In an exoskeleton's thigh, this piece joins the knee drive to a rail that sets the leg's length. Measure up from the knee axis, fore and aft from the midline, and outward from the drive's mounting face.

- Drive: four M5 screws at 76 and 102 up, 23 either side; two 4 mm dowels at 89, 23 either side.
- Rail: 34.9 by 11.9 mm, lying on the mounting plane. Its lower end stands 66 up at the shortest setting and 166 at the longest.
- A plate shuts the channel: M4 at 122 and 204, 23 either side.
- M6 locking plunger from the rear and M6 play screw from the front, both 195 up, 6 out.
- Circuit board outside: M3 at 68 and 108, 13 either side, with 4 mm of air under it.
- Cover: seated 16 out, 68 wide inside, M3 at 145, 23 either side.
- The shutting plate can reach 210 up at most, because a cuff bracket lies above it.
- Load at the rail: 36 N m sideways, 27 N m fore and aft.
- 200 a year.

The hard case is the longest leg, when little rail is left inside. I run the body up to 210 mm, as far as the plate can back the rail, which keeps 44 mm of rail engaged. The sideways moment then presses with about 36 / 0.029 = 1.2 kN at each end of that overlap.

I mill it from 6061 flat bar, 146 by 57 mm, with a body 16 mm thick. The channel is 35 by 12 mm, leaving 0.1 mm of play in width and in thickness, and is hard anodised because the rail slides in it. Its floor is 4 mm thick. The side walls are 11 mm, so an M5 thread at 23 mm keeps 3 mm of metal on each side.

One dowel seat is a hole and the other a slot pointing at it, so small errors in spacing don't jam the joint. Four bosses lift the board by 4 mm and give its M3 screws 8 mm of thread. A 66 by 22 mm window opens the floor above the board.

The model, in build123d:

```python
"""Thigh slider. X runs up from the knee axis, Y fore and aft from the midline, and Z outward; the drive's mounting face is at Z = 24."""

import functools
import math
from build123d import *

def pairs(xs, y):
    """A point on each side of the middle at every x."""
    return [(x, s * y) for x in xs for s in (1, -1)]


THIGH_MIN = 350
SHANK_MIN = 340
LEAD_IN = 0.4
CLEAR = {3: 3.4, 4: 4.5, 5: 5.5, 6: 6.6, 8: 9}
DOWEL_D, DOWEL_SLOT = 4, 5.5  # of two dowels between the same pieces, one enters a slot so long
LID_TAIL = 24
TAIL_SCREWS = pairs((76, 102), 23)
TAIL_DOWELS = pairs((89,), 23)
DOWEL_FLOOR = LID_TAIL + 5.5  # the tail's dowels end in blind holes, out of reach of the driver's pins
BOARD_LIFT = 4
BOARD_BOSS = 6.5
DRIVER_BOARD, DRIVER_SCREWS = (64, 124, 27), pairs((68, 108), 13)
RAIL_HALF = 17.5
RAIL_T = 12
RAIL_Z = LID_TAIL + RAIL_T / 2
FORK_DROP = {"hip": 0, "knee": 12}
SHANK_LINK = SHANK_MIN - FORK_DROP["knee"]
SLIDER_HALF = 28.5
SLIDER_TOP = 40
SLIDER_START = 64
SLIDE_MOUTH = -140
SLIDE_LOCK = -155
SLIDE_SCREWS = {THIGH_MIN: (-146, -228), SHANK_LINK: (-146, -216)}
LOCK_THREAD = 6
SEAM = {THIGH_MIN: 128, SHANK_LINK: 80}  # where the sleeve starts, above knee and ankle
SLEEVE_SCREW_X = 17


def course(corners, closed=False):
    """Straights and bends through corners (x, y) or (x, y, radius); each is (start, heading, length, turn)."""
    points, spans, ends = [Vector(c[0], c[1]) for c in corners], [], []
    for k, (corner, point) in enumerate(zip(corners, points)):
        if len(corner) == 2:
            ends.append((point, point, 0, 0))
            continue
        come, go = (point - points[k - 1]).normalized(), (points[(k + 1) % len(points)] - point).normalized()
        turn = math.atan2(come.cross(go).Z, come.dot(go))
        back = corner[2] * math.tan(abs(turn) / 2)
        ends.append((point - come * back, point + go * back, corner[2] * abs(turn), turn))
    for k in range(len(points) - (not closed)):
        after = (k + 1) % len(points)
        heading = math.atan2(points[after].Y - points[k].Y, points[after].X - points[k].X)
        spans += [(ends[k][1], heading, (ends[after][0] - ends[k][1]).length, 0), (ends[after][0], heading, *ends[after][2:])]
    return [span for span in spans if span[2] > 1e-6]


def along(span, s):
    """Point and heading at s along a straight or bend."""
    start, heading, length, turn = span
    turned_by = turn * s / length
    chord = 2 * length / turn * math.sin(turned_by / 2) if turn else s
    return start + Vector(math.cos(heading + turned_by / 2), math.sin(heading + turned_by / 2)) * chord, heading + turned_by


def edge_of(span):
    start, middle, end = (along(span, f * span[2])[0] for f in (0, 0.5, 1))
    return Edge.make_three_point_arc(start, middle, end) if span[3] else Edge.make_line(start, end)


def outline(corners):
    """A closed sketch through corners (x, y) or (x, y, radius)."""
    with BuildSketch() as sketch:
        with BuildLine():
            add([edge_of(span) for span in course(corners, closed=True)])
        make_face()
    return sketch.sketch


def box(x0, x1, y0, y1, r=0):
    """The corners of a rectangle, rounded by r."""
    return [(x, y, r) if r else (x, y) for x, y in ((x0, y0), (x1, y0), (x1, y1), (x0, y1))]


def rect(x0, x1, half, r=0):
    return outline(box(x0, x1, -half, half, r))


def oblong(x, length, width, y=0):
    return outline(box(x - length / 2, x + length / 2, y - width / 2, y + width / 2, width / 2))


def pad(sketch, z0, z1, on=Plane.XY, mode=Mode.ADD):
    extrude(on.offset(z0) * sketch, z1 - z0, dir=on.z_dir, mode=mode)


def pocket(sketch, z0, z1, on=Plane.XY):
    pad(sketch, z0, z1, on, Mode.SUBTRACT)


def turned(profile, points=((0, 0),), on=Plane.XY, mode=Mode.ADD):
    """A half section (r, z), revolved at each of the points."""
    with BuildPart() as one:
        revolve(Plane.XZ * outline(profile), Axis.Z)
    add([on.location * Pos(*point) * one.part for point in points], mode=mode)


def bosses(points, d, z0, z1, on=Plane.XY, mode=Mode.ADD):
    turned(box(0, d / 2, z0, z1), points, on, mode)


def holes(points, d, z0, z1, on=Plane.XY):
    bosses(points, d, z0, z1, on, Mode.SUBTRACT)


def seats(points, d, mouth, floor, on=Plane.XY, lead=LEAD_IN):
    """Bores with a 45 degree lead-in at the mouth."""
    turned([(0, mouth), (d / 2 + lead, mouth), (d / 2, mouth + math.copysign(lead, floor - mouth)), (d / 2, floor), (0, floor)], points, on, Mode.SUBTRACT)


def dowel_seats(points, mouth, floor):
    """A slot for the first dowel and a hole for the second. The slot points at the hole: its flanks clock the piece, and its length takes up the dowels' distance."""
    slot, hole = points
    on = Plane(slot, Vector(hole) - Vector(slot), (0, 0, 1))
    pocket(oblong(0, DOWEL_SLOT, DOWEL_D), mouth, floor, on)
    extrude(on.offset(mouth) * oblong(0, DOWEL_SLOT + 2 * LEAD_IN, DOWEL_D + 2 * LEAD_IN), LEAD_IN, taper=45, mode=Mode.SUBTRACT)
    seats([hole], DOWEL_D, mouth, floor)


def slide_holes(link):
    """Screw places in a slider's walls, from the link's lower joint."""
    return pairs([link + x for x in SLIDE_SCREWS[link]], TAIL_SCREWS[0][1])


def slider_features(link, start, board):
    """The rail's channel with a window above the board, and the holes for keeper, sleeve, lock and gib screw."""
    pocket(rect(start, link, RAIL_HALF, 5.5), LID_TAIL, LID_TAIL + RAIL_T)
    pocket(rect(board[1] + 6, link + SLIDE_MOUTH - 14, 11, 6), LID_TAIL, SLIDER_TOP)
    holes(slide_holes(link), 4, LID_TAIL, SLIDER_TOP)
    holes(sleeve_screws(link), CLEAR[3], LID_TAIL, SLIDER_TOP)
    holes([(link + SLIDE_LOCK, RAIL_Z)], LOCK_THREAD, -SLIDER_HALF, SLIDER_HALF, Plane.XZ)


def sleeve_screws(link):
    return pairs((SEAM[link] + SLEEVE_SCREW_X,), TAIL_SCREWS[0][1])


def board_bosses(points, floor, top):
    bosses(points, BOARD_BOSS, top, top + BOARD_LIFT)
    holes(points, 3, floor, top + BOARD_LIFT)


@functools.cache
def make_thigh_slider():
    with BuildPart() as slider:
        pad(rect(SLIDER_START, THIGH_MIN + SLIDE_MOUTH, SLIDER_HALF, 3), LID_TAIL, SLIDER_TOP)
        slider_features(THIGH_MIN, 0, DRIVER_BOARD)
        holes(TAIL_SCREWS, 5, LID_TAIL, SLIDER_TOP)
        dowel_seats(TAIL_DOWELS, LID_TAIL, DOWEL_FLOOR)
        board_bosses(DRIVER_SCREWS, LID_TAIL, SLIDER_TOP)
    return slider.part


result = make_thigh_slider()
```
